Keep falling dust off the guides and motor of a positioning stage. This part stays still while the carriage travels along it, wrapped around it above and below.

Datum: centre of the supporting ledges' top, x along travel, in mm.
- End plates: faces at x ±120. Their ledges are 91 wide, with M3 threads at x ±116.5, y ±28.
- Carriage, below: surface at z -1 out to y ±42, then a groove at z -4.5 out to walls at y ±48.5.
- Carriage, above: underside of the table at z +2.
- Guides to be covered: out to y ±44.5.

A finger may press mid-span with 10 N, and nothing may touch the carriage. For service the part must slide out lengthways through the carriage. Room air, wiped with alcohol. 300 a year.

Only 3 mm is free between the carriage's two surfaces, so this has to be thin sheet that doesn't sag. I use 1.2 mm 5052-H32, laser cut, bent and anodised. It leaves 1.0 mm below and 0.8 above.

A flat strip 95 mm wide would bend 2.8 mm under 10 N over the 233 mm between screws, and rub. Bending both long edges down into the carriage's grooves raises the second moment of area from about 14 to 77 mm⁴ and cuts that to about 0.5 mm. The lips are 5 mm high overall and stay 0.7 mm above the groove floor, so they still clear when pressed.

The inside bend radius is one sheet thickness, which this alloy takes. The width leaves 1 mm to each groove wall and covers the guides. The length is 239.6 mm, 0.2 short at each end, and the section is constant, so the cover slides out through the carriage.

The model, in OpenSCAD:

```openscad
// Cover.

$fn = 96;

LENGTH = 260;
END_T = 10;
COVER_W = 95;
COVER_T = 1.2;
COVER_LIP = 5;
COVER_GAP = 0.2;
COVER_SCREW_X = 116.5;
COVER_SCREW_Y = 28;
BASE_L = LENGTH - 2 * END_T;
COVER_L = BASE_L - 2 * COVER_GAP;
COVER_SCREW_D = 3.4;
eps = 0.01;

function both(value) = [-value, value];

function grid(xs, ys, z) = [for (y = ys, x = xs) [x, y, z]];

COVER_HOLES = grid(both(COVER_SCREW_X), both(COVER_SCREW_Y), COVER_T);

// Cuts a hole pattern in the part, down from the given points.
module drill(at, d, depth) {
    difference() {
        children();
        for (p = at)
            translate(p - [0, 0, depth + eps])
                cylinder(d = d, h = depth + 2 * eps);
    }
}

// Rectangle below y = 0 with its top corners rounded.
module round_top(w, h, r) {
    hull() {
        for (x = both(w / 2 - r))
            translate([x, -r]) circle(r);
        translate([-w / 2, -h]) square([w, h - r]);
    }
}

module section() {
    difference() {
        translate([0, COVER_T]) round_top(COVER_W, COVER_LIP, 2 * COVER_T);
        round_top(COVER_W - 2 * COVER_T, COVER_LIP, COVER_T);
    }
}

module cover() {
    drill(COVER_HOLES, COVER_SCREW_D, COVER_T)
        rotate([90, 0, 90])
            linear_extrude(COVER_L, center = true)
                section();
}

cover();
```
